Design the rear cover of a servo motor, which shields the encoder and the wiring from drips and knocks. It closes an aluminium shield whose joint face is bare metal, 116.2 mm wide outside and 109.6 mm inside, with M3 threads at (±53, -31.5) and (±53, 34.7) from the shaft's axis. The face reaches from 56.9 mm below the axis to 58.1 mm above. Its upper corners are notched, with the notch's inner corner at (±40.3, 40.1), and its lower corners are cut off from (±21.4, -56.9) over (±40.1, -42) to (±58.1, -35.3). The inside follows about 3.3 mm within, and steps in round the threads. A 1 mm rubber gasket lies in the joint and should be squeezed to 0.8 mm. Behind the joint face, the encoder is 36 mm across and reaches 28.4 mm, and a plug at (-28, 45.5) reaches 13 mm with its leads looping above it. The encoder's arm lies level with the joint face, 12 mm wide at its ends, and is screwed to ribs of the shield at (±49.5, 0). The cover may end up to 40 mm behind the joint. It must be earthed through the shield without a wire of its own. Yearly need: 5,000.

The cover is a deep shell with screw wells and locating lugs, which die-cast A380 gives in one shot. Only four small faces need a cut.

It ends 34 mm behind the joint. With a 3 mm end wall, that leaves 2.6 mm behind the encoder. The side walls are about 3.3 mm at the joint, with 1 degree of draft outside and 1.3 inside.

Round each screw a 6 mm stop stands 0.8 mm out of the joint face. The stops meet the shield metal to metal, so they set the gasket's squeeze whatever the screw torque. They are faced and kept free of paint, and so they earth the cover. Four lugs reach 2.2 mm into the shield with 0.25 mm of play and centre the cover before the screws go in. The screw heads sit in wells 7 mm deep, below the end face.

The model, in CadQuery:

```python
"""Encoder cover. Used as cast, but for its four stops.

Z runs along the shaft's axis to the rear and Y up; z = 0 is the cover's own rim, 0.8 behind the shield's joint face.
A name that ends in _Y is a distance behind the motor's mounting face.
"""

import math
import cadquery as cq

CORE_DRAFT, BLEND = 3, 0.6  # degrees on short cores and bosses; radius in cast corners
CLEARANCE = {2: 2.4, 2.5: 2.9, 3: 3.4, 4: 4.5, 5: 5.5, 8: 8.4}  # ISO 273
GASKET_GAP = 0.8
COVER_STOP_D = 6
FRAME = 114
HALF = FRAME / 2
HOUSING_END_Y, SHIELD_END_Y, BODY_END_Y = 112, 176, 210
SHIELD_L = SHIELD_END_Y - HOUSING_END_Y
COVER_Y = SHIELD_END_Y + GASKET_GAP
COVER_L = BODY_END_Y - COVER_Y
CHANNEL = [(HALF, 39, 3), (39.3, 39, 7), (36.6, HALF, 6)]  # upper corners of the two rear sections
CUT_BACK = [(21, -55.8, 10), (39.5, -41, 20), (HALF, -34.5, 4)]  # lower corners of the two rear sections
SHELL_DRAFT, ROOM_DRAFT = 1, 1.3
ROOM_HALF, ROOM_LOW, ROOM_SHOULDER = 54.8, 53.6, 36.7  # inside of the rear sections at their joint
COVER_SCREW_X, COVER_SCREW_LOW, COVER_SCREW_HIGH, COLUMN = 53, -31.5, 34.7, 4.1
ROOM = [(20.2, -ROOM_LOW, 8), (38.4, -39, 20), (COVER_SCREW_X - COLUMN, -35, 1.6), (COVER_SCREW_X - COLUMN, COVER_SCREW_LOW + COLUMN, 3.6),
        (ROOM_HALF, COVER_SCREW_LOW + COLUMN, 1.6), (ROOM_HALF, COVER_SCREW_HIGH - COLUMN, 1.6), (COVER_SCREW_X - COLUMN, COVER_SCREW_HIGH - COLUMN, 3.6),
        (COVER_SCREW_X - COLUMN, ROOM_SHOULDER, 1.6), (37.4, ROOM_SHOULDER, 7), (34.6, ROOM_HALF, 4)]
COVER_WELL, COVER_WELL_DEPTH = 6.8, 7  # the draft leaves 6.3 round the M3 heads
COVER_WALL, COVER_EDGE = 3, 1
GUIDE_W, GUIDE_T, GUIDE_H, GUIDE_PLAY, GUIDE_ASIDE = 4, 2.2, 3, 0.25, 14  # lugs that centre the cover


def with_left(corners):
    """The right half of an outline and its mirror image."""
    return corners + [(-x, y, *r) for x, y, *r in reversed(corners)]


def with_lower(corners):
    """The upper half of an outline and its mirror image."""
    return [(x, -y) for x, y in reversed(corners)] + corners


def inset(corners, by):
    """The outline moved inward all round."""
    moved = []
    for before, corner, after in zip(corners[-1:] + corners, corners, corners[1:] + corners):
        here = cq.Vector(corner[:2])
        a, b = (here - cq.Vector(before[:2])).normalized(), (cq.Vector(after[:2]) - here).normalized()
        point = here + cq.Vector(-a.y - b.y, a.x + b.x) * (by / (1 + a.dot(b)))
        moved.append((point.x, point.y, corner[2] - math.copysign(1, a.cross(b).z) * by))
    return moved


def bends(corners):
    """For each corner, the start, middle and end of its arc."""
    for before, corner, after in zip(corners[-1:] + corners, corners, corners[1:] + corners):
        here = cq.Vector(corner[:2])
        a, b = (cq.Vector(before[:2]) - here).normalized(), (cq.Vector(after[:2]) - here).normalized()
        half, radius = math.acos(a.dot(b)) / 2, corner[2]
        reach = radius / math.tan(half)
        yield here + a * reach, here + (a + b).normalized() * (radius / math.sin(half) - radius), here + b * reach


def outline(corners):
    """A closed wire of straight sides with rounded corners."""
    arcs = list(bends(corners))
    last = arcs[-1][-1]
    sketch = cq.Workplane("XY").moveTo(last.x, last.y)
    for start, middle, end in arcs:
        sketch = sketch.lineTo(start.x, start.y).threePointArc((middle.x, middle.y), (end.x, end.y))
    return sketch.close()


def drafted(sketch, start, end, draft, blend=0):
    """A boss or core from z = start to end that narrows by the draft; its far edge may be blended."""
    prism = sketch.extrude(abs(end - start), taper=draft)
    if blend:
        prism = prism.faces(">Z").edges().fillet(blend)
    if end < start:
        prism = prism.mirror("XY")
    return prism.translate((0, 0, start))


def cone(d, start, end, draft):
    """A round core pin or post, d across at z = start."""
    profile = [(0, start), (d / 2, start), (d / 2 - slope(end - start, draft), end), (0, end)]
    return cq.Workplane("XZ").polyline(profile).close().revolve(360, (0, 0, 0), (0, 1, 0))


def slope(length, draft):
    return abs(length) * math.tan(math.radians(draft))


REAR_OUTLINE = with_left(CUT_BACK + CHANNEL)
COVER_OUTLINE = inset(REAR_OUTLINE, -slope(SHIELD_L, SHELL_DRAFT))
ROOM_OUTLINE = with_left(ROOM)
COVER_SCREWS = with_left([(COVER_SCREW_X, COVER_SCREW_LOW), (COVER_SCREW_X, COVER_SCREW_HIGH)])
stock = 0

floor, seat = COVER_L - COVER_WALL, COVER_L - COVER_WELL_DEPTH
spread = slope(floor, ROOM_DRAFT) + 0.5
rib = cq.Workplane("XY").polyline(
    with_lower([(1.5, GUIDE_W / 2 + spread), (-GUIDE_PLAY - GUIDE_T - spread, GUIDE_W / 2 + spread)])
).close()
lug = cq.Workplane("XY").polyline(
    with_lower([(-GUIDE_PLAY, GUIDE_W / 2), (-GUIDE_PLAY - GUIDE_T, GUIDE_W / 2)])
).close()

cover = drafted(outline(COVER_OUTLINE), 0, COVER_L, SHELL_DRAFT, COVER_EDGE)
cover = cover.cut(drafted(outline(ROOM_OUTLINE), 0, floor, ROOM_DRAFT, BLEND))

# Four ribs end in lugs that centre the cover in the rear shield
walls = ((0, ROOM_HALF, GUIDE_ASIDE), (90, ROOM_HALF, 0), (180, ROOM_HALF, -GUIDE_ASIDE), (270, ROOM_LOW, 0))
rib = drafted(rib, floor, 0, ROOM_DRAFT)
lug = drafted(lug, 0, -GUIDE_H, CORE_DRAFT)
for angle, wall, aside in walls:
    for guide in (rib, lug):
        cover = cover.union(guide.translate((wall, aside, 0)).rotate((0, 0, 0), (0, 0, 1), angle))

stop = cone(COVER_STOP_D, 0, -GASKET_GAP - stock, CORE_DRAFT)
well = cone(COVER_WELL, COVER_L, seat, 2)
hole = cone(CLEARANCE[3] + 2 * slope(seat + GASKET_GAP + stock, 0.6), -GASKET_GAP - stock, seat, 0.6)
for x, y in COVER_SCREWS:
    cover = (
        cover.union(stop.translate((x, y, 0)))
        .cut(well.translate((x, y, 0)))
        .cut(hole.translate((x, y, 0)))
    )

result = cover
```
